Torch cables enter a welding robot's forearm from behind, through a plastic guide tube that turns with the forearm. As the arm moves, they rub across the tube's mouth, where a soft lip seal would soon be damaged. This part shields that seal.

- The tube is 55 mm outside and ends flush with the cover's flat rear face. It turns ±190° against the cover.
- The seal lies in a recess of the cover, 63 mm across and 5 mm deep, flush with the same face.
- The face has six M3 threaded holes on a 72 mm circle about the tube's axis. It is flat out to 140 mm across.
- Spatter and dust reach the part, and cables slide over it.
- One for each robot, 600 a year.

A flat ring over the recess is enough, because the seal already lies flush with the face. I cut it by laser from 2 mm S235 sheet.

The bore is 57 mm. It covers the outer 3 mm of the seal's 63 mm recess, yet stays 1 mm clear of the turning tube all round. The outside is 82 mm, which leaves 3.3 mm of steel beyond the 3.4 mm screw holes and stays well inside the flat face.

Six screws hold it, on the cover's 72 mm circle. With the torch cables drawn out, the seal can be changed from outside by taking off this ring alone.

Cables slide over the bore's edge, so the ring is tumbled before it is powder coated black.

The part in CadQuery (millimetres):

```python
"""Seal ring. Keeps the torch line off the guide tube's seal."""

import cadquery as cq

CLEARANCE = {3: 3.4, 4: 4.5, 5: 5.5, 6: 6.6, 8: 9, 10: 11, 12: 13.5, 14: 15.5}  # ISO 273, medium
LID = 2
SEAL_RING = (57, 82)
SEAL_RING_SCREWS = (6, 72, 15)  # count, pitch circle diameter, start angle

thickness = LID
count, d, start = SEAL_RING_SCREWS

result = (
    cq.Workplane("XY")
    .circle(SEAL_RING[1] / 2)
    .circle(SEAL_RING[0] / 2)
    .extrude(thickness)
    .faces(">Z")
    .workplane(origin=(0, 0, 0))
    .polarArray(d / 2, start, 360, count)
    .hole(CLEARANCE[3])
)
```
